A servo motor's stator is a welded pile of 0.5 mm sheets, and this plate closes each end of it and holds the teeth flat while coils are wound. About the axis, the sheets form a cross 128 mm over flats with 85 mm arms, a 72 mm bore and twelve teeth 9 mm wide; the slots reach 51.2 mm out, and their liners project 2 mm past the plate. Outside the yoke, from 57.2 mm out to 2.3 mm from the rim, the sheets have windows, which the plate must shut. A casting with a 71.96 mm spigot, 2 mm long, bears on the plate and centres in it; its corner reliefs sit up to 0.9 mm inside the stack's along their straight sides, and up to 1.3 mm in their rounded corners. Four M6 bolts at (±54, ±27) clamp with 4 kN each, and a 4 mm dowel passes 59.5 mm from the axis. The field alternates at up to 267 Hz. The yearly need is 40,000.

A solid plate beside the teeth would heat if it carried the alternating flux, so it is non-magnetic stainless 304, blanked in a progressive die. It is 1.5 mm thick when finished, after its face and bore are ground on the welded stack. That grinding gives the casting a flat seat and a true 72 mm bore.

The slots are open to the bore and 0.3 mm larger all round than those in the sheets, so the liners pass without scraping. What remains between them is a finger 8.4 mm wide on each tooth. Elsewhere the plate is unbroken except for the 6.6 mm bolt holes and 4.1 mm pin holes, so it also shuts the windows in the sheets.

The bore has a 0.3 mm lead-in for the spigot. The outer rim has the same chamfer, since it stays exposed in the corner reliefs.

The model, in CadQuery:

```python
"""Stator end plate. It shuts the sheets' windows; its bare face and its bore, ground in one holding of the stack, take a casting.

Its fingers hold the teeth down. Being solid, it is of non-magnetic steel, so that the flux stays in the sheets."""

import math
import cadquery as cq

HALF = 64  # the stack, from the axis to a flat
ARM = 42.5  # half the width of an arm of the cross
ARM_R = 4
RELIEF_R = 6
TIE_AT = (54, 27)
TIE_HOLE = 6.6
DOWEL_R = 59.5
END_T = 1.5
END_EASE = 0.3
END_CHAMFER = 0.3
SLOTS = 12
SLOT_ANGLE = 180 / SLOTS  # from a tooth to the next slot
STATOR_BORE = 72
TOOTH = 9
SLOT_FLOOR = 51.2
SLOT_R = 0.8
PIN_HOLE = 4.1


def flank(x, inset=0.0):
    """Half the width of a slot that lies along x."""
    angle = math.radians(SLOT_ANGLE)
    return x * math.tan(angle) - (TOOTH / 2 + inset) / math.cos(angle)


def end_slot():
    """Open toward the bore, and eased round the liners."""
    floor, mouth = SLOT_FLOOR + END_EASE, STATOR_BORE / 2 - 3
    floor_y, mouth_y = flank(floor, -END_EASE), flank(mouth, -END_EASE)
    return (
        cq.Workplane("XY")
        .polyline([(mouth, -mouth_y), (floor, -floor_y), (floor, floor_y), (mouth, mouth_y)])
        .close()
        .extrude(END_T)
        .edges("|Z and >X")
        .fillet(SLOT_R + END_EASE)
    )


plate = (
    cq.Workplane("XY")
    .rect(2 * HALF, 2 * ARM)
    .extrude(END_T)
    .union(cq.Workplane("XY").rect(2 * ARM, 2 * HALF).extrude(END_T))
    .edges("|Z exc (>X or <X or >Y or <Y)")
    .fillet(RELIEF_R)
    .edges("|Z and (>X or <X or >Y or <Y)")
    .fillet(ARM_R)
    .faces(">Z")
    .workplane()
    .hole(STATOR_BORE)
    .faces(">Z")
    .edges()
    .chamfer(END_CHAMFER)  # the outer edge stands proud of the casting in the corner reliefs
)

plate = (
    plate.faces(">Z")
    .workplane(origin=(0, 0, END_T))
    .polarArray(DOWEL_R, 0, 360, 4)
    .hole(PIN_HOLE)
    .faces(">Z")
    .workplane(origin=(0, 0, END_T))
    .rect(2 * TIE_AT[0], 2 * TIE_AT[1], forConstruction=True)
    .vertices()
    .hole(TIE_HOLE)
)

slot = end_slot()
for k in range(SLOTS):
    plate = plate.cut(slot.rotate((0, 0, 0), (0, 0, 1), SLOT_ANGLE * (2 * k + 1)))

result = plate
```
